Patients and therapists work a pump unit through this cover, which also hides its lit digits until they glow. It lies in a recess of 144.4 x 108.4 mm, 0.125 mm deep and with corners of 38.2 mm radius, in the middle of a flat plastic face of about 154 x 118 mm. From the recess's centre, seven keys end less than 0.1 mm under its floor: at (0, -40) and (±25, -40) in holes of 16 mm, and at (±36, 10) and (±51, 10) in holes of 13 mm. Digit windows lie at (0, 15), 51 x 19.6 mm, and at (±36, 24), 10.8 x 13.8 mm. A stop switch with a 21 x 15 mm rim stands up through the face at (-5, 43). The surface gets wiped down between patients. We need 20,000 a year.

One sheet over all keys and windows leaves no gaps to catch dirt, so the cover is a single self-adhesive polyester film, cut on a steel-rule die. PET takes repeated bending over the keys and regular wiping.

It is 0.125 mm thick, thin enough to give over a 13 mm hole, and the keys need less than 0.1 mm before they are touched. The film is smoked, so the digits show only when lit, and no separate windows are needed. Left blank, it would hide the keys too: nothing would show where to press, or for what. So a white symbol, 8 mm high, marks each of the seven keys: mode, power and pause from left to right at y = -40, and down and up from left to right in each pair at y = 10. The symbols are printed on the back of clear film, and then the smoked tint behind them, where wiping can't wear them off. Both go on before the adhesive, and the die is set to the print.

At 144 x 108 mm it has 0.2 mm of room all round in the recess, and its thickness fills the recess's depth, so a wiping cloth does not catch its edge. Corners of 38 mm radius follow the recess's own and give no sharp point that could start to peel.

The only opening is for the stop switch, 21.6 x 15.6 mm. That leaves 0.3 mm round the switch's rim, so the film can be stuck down first and the switch snapped in after it.

The part in OpenSCAD (millimetres):

```openscad
// Key film. Smoked, so that the digits shine through; the keys are pressed through it.

$fn = 192;

FILM_L = 144;
FILM_W = 108;
FILM_R = 38;
FILM_T = 0.125;
STOP_AT = [-5, 43];
STOP_L = 21;
STOP_W = 15;
// Printed on the back of clear film, before the smoked tint: white symbols 8 high, with their middles at
// (-25, -40) mode, (0, -40) power, (25, -40) pause, (-51, 10) and (36, 10) down, (-36, 10) and (51, 10) up

module oblong(length, width, radius) {
    offset(r = radius)
        square([length - 2 * radius, width - 2 * radius], center = true);
}

linear_extrude(FILM_T)
    difference() {
        oblong(FILM_L, FILM_W, FILM_R);
        translate(STOP_AT)
            oblong(STOP_L + 0.6, STOP_W + 0.6, 1);
    }
```
